- Holds and seals one 3.2 mm waste capillary in the top of a bottle cap. The tube runs right through.
- Datum: port axis, depths from the cap's top face.
- Port, in PTFE: 1/4-28 UNF down to 11 mm, then a 5.5 mm hole to 12.6 mm, then a 40° conical seat narrowing to a 3.4 mm passage at 15.5 mm.
- The next port is 15.5 mm away.
- Tightened and loosened by finger, about 0.1 N m, many times over; the PTFE seat creeps, so it needs travel in hand.
- Leak test at 50 mbar.
- Methanol, acetonitrile, water, dilute acids; 5 to 40 °C.
- Four to a cap, so 12,000 a year.

At 12,000 a year a mould pays, and PFA is a fluoropolymer that can be injected and takes these solvents.

I make screw and ferrule one piece. The nose is a 36° cone, 4.1 mm at its tip, so it meets the 40° seat tip first. The tip's wall is only 0.43 mm around a 3.25 mm bore, and the seat closes it on the tube, sealing inside and outside together. A mould sleeve forms the nose, so no parting line crosses it.

When the nose touches, the ridges under the head are still 1 mm above the cap. That is about one turn for tightening and for following creep.

The head is 8.4 mm across with four flutes, which leaves 7 mm between neighbours for fingers. The bore widens to 3.75 mm near the top, which drafts the mould pin, and ends in a 4.5 mm mouth that guides the tube in.

The part in CadQuery (millimetres):

```python
"""Fitting. Hollow screw with its own ferrule: the nose seats first, and the take-up closes it on the tube."""

import cadquery as cq

UNF_D = 6.35
HEAD_D, HEAD_FROM, HEAD_TO, HEAD_EDGE = 8.4, 4, 11, 0.4
FLUTES, FLUTE_R, FLUTE_DEPTH = 4, 2, 0.8
RIDGE_DS, RIDGE_STEP = (7.5, 7.3, 7), 0.9  # the ridges under the head are wider than the thread, and are closed rings
RIDGE_FROM = 1  # finger-tight at 0.1 N m takes 0.35 of this; the rest is left for tightening again
UNF_L, SHANK_D, NOSE_DEPTH = 8.5, 5.3, 14.5
NOSE_D, NOSE_L = 4.1, 1.7  # a cone of 36 degrees: its thin tip closes on the tube, then all of it bears on the seat
TUBE_BORE, TUBE_BORE_TOP, TUBE_MOUTH = 3.25, 3.75, 4.5  # for a capillary of 3.2 (1/8 in)


def revolved(*points):
    """A round body about Z, from (diameter, height) pairs."""
    return (
        cq.Workplane("XZ")
        .polyline([(d / 2, z) for d, z in points])
        .close()
        .revolve(360, (0, 0), (0, 1))
    )


def fitting_bore():
    return revolved((0, -NOSE_DEPTH), (TUBE_BORE, -NOSE_DEPTH), (TUBE_BORE_TOP, HEAD_TO - 1), (TUBE_MOUTH, HEAD_TO), (0, HEAD_TO))


ridges = [(d, RIDGE_FROM + (k + share) * RIDGE_STEP) for k, crest in enumerate(RIDGE_DS)
          for d, share in ((UNF_D, 0), (crest, 0.2), (crest, 0.7))]

head = (
    cq.Workplane("XY", origin=(0, 0, HEAD_FROM))
    .circle(HEAD_D / 2)
    .extrude(HEAD_TO - HEAD_FROM)
    .edges("%CIRCLE")
    .chamfer(HEAD_EDGE)
)
flutes = (
    cq.Workplane("XY", origin=(0, 0, HEAD_FROM))
    .polarArray(HEAD_D / 2 - FLUTE_DEPTH + FLUTE_R, 180 / FLUTES, 360, FLUTES)
    .circle(FLUTE_R)
    .extrude(HEAD_TO - HEAD_FROM)
)
shank = revolved(
    (0, -NOSE_DEPTH), (NOSE_D, -NOSE_DEPTH), (SHANK_D - 0.1, NOSE_L - NOSE_DEPTH), (SHANK_D, -UNF_L),
    (UNF_D, 0.5 - UNF_L), *ridges, (UNF_D, RIDGE_FROM + len(RIDGE_DS) * RIDGE_STEP), (UNF_D, HEAD_FROM), (0, HEAD_FROM))

result = head.cut(flutes).union(shank).cut(fitting_bore())
```
